- Gives a small brass lever the friction to stay where it is set, which fixes a meter's zero for good.
- The lever's outer face is the datum. It is a ring, 5 mm across, turning on a nylon spigot of 3.1 mm.
- A fixed nylon washer, 5 mm across, lies 0.4 mm above that face.
- The lever must hold against 0.5 Nmm, mostly from the stiffness of its wire, and still turn smoothly by hand.
- It is set once or twice at the works, then left for years at 0 to 50 °C.
- Two a meter: 400,000 a year.

The gap is only 0.4 mm, so a coil spring is out and a bowed ring does the work. It is stamped from 0.15 mm phosphor bronze, which keeps its force over the years.

The ring is 5 mm across, like the parts it presses on, with a 3.3 mm hole that clears the spigot by 0.1 mm a side. It is bent by 12 degrees across its middle, over an inside radius of 2 mm, and so stands 0.40 mm high: crown on the nylon washer, two edges on the lever.

That is its fitted shape. The die bows it about 5 degrees further, and pressing it back by some 0.11 mm gives roughly 2 N. At a friction coefficient of 0.2 and a radius of 2.3 mm, that holds about 1 Nmm, twice what is asked.

The model, in CadQuery:

```python
"""Spring washer. Bowed across its middle; its crown, at z = 0, bears on the insulating washer."""

from math import cos, radians, tan
import cadquery as cq

LEVER_HOLE = 3.3
BOW_T = 0.15
BOW_D = 5
BOW_ANGLE = 12
BOW_R = 2
BOW_SLOPE = radians(BOW_ANGLE / 2)
BOW_PEAK = (BOW_R + BOW_T / 2) * (1 / cos(BOW_SLOPE) - 1) - BOW_T / 2

half_t = BOW_T / 2 / cos(BOW_SLOPE)
end_z = BOW_PEAK - BOW_D * tan(BOW_SLOPE)

strip = (
    cq.Workplane("YZ", origin=(-BOW_D, 0, 0))
    .polyline([
        (-BOW_D, end_z + half_t),
        (0, BOW_PEAK + half_t),
        (BOW_D, end_z + half_t),
        (BOW_D, end_z - half_t),
        (0, BOW_PEAK - half_t),
        (-BOW_D, end_z - half_t),
    ])
    .close()
    .extrude(2 * BOW_D)
    .edges(cq.selectors.NearestToPointSelector((0, 0, BOW_PEAK + half_t)))
    .fillet(BOW_R + BOW_T)
    .edges(cq.selectors.NearestToPointSelector((0, 0, BOW_PEAK - half_t)))
    .fillet(BOW_R)
)

outline = (
    cq.Workplane("XY")
    .ellipse(BOW_D / 2, BOW_D / 2 * cos(BOW_SLOPE))
    .circle(LEVER_HOLE / 2)
    .extrude(BOW_D, both=True)
)

result = strip.intersect(outline)
```
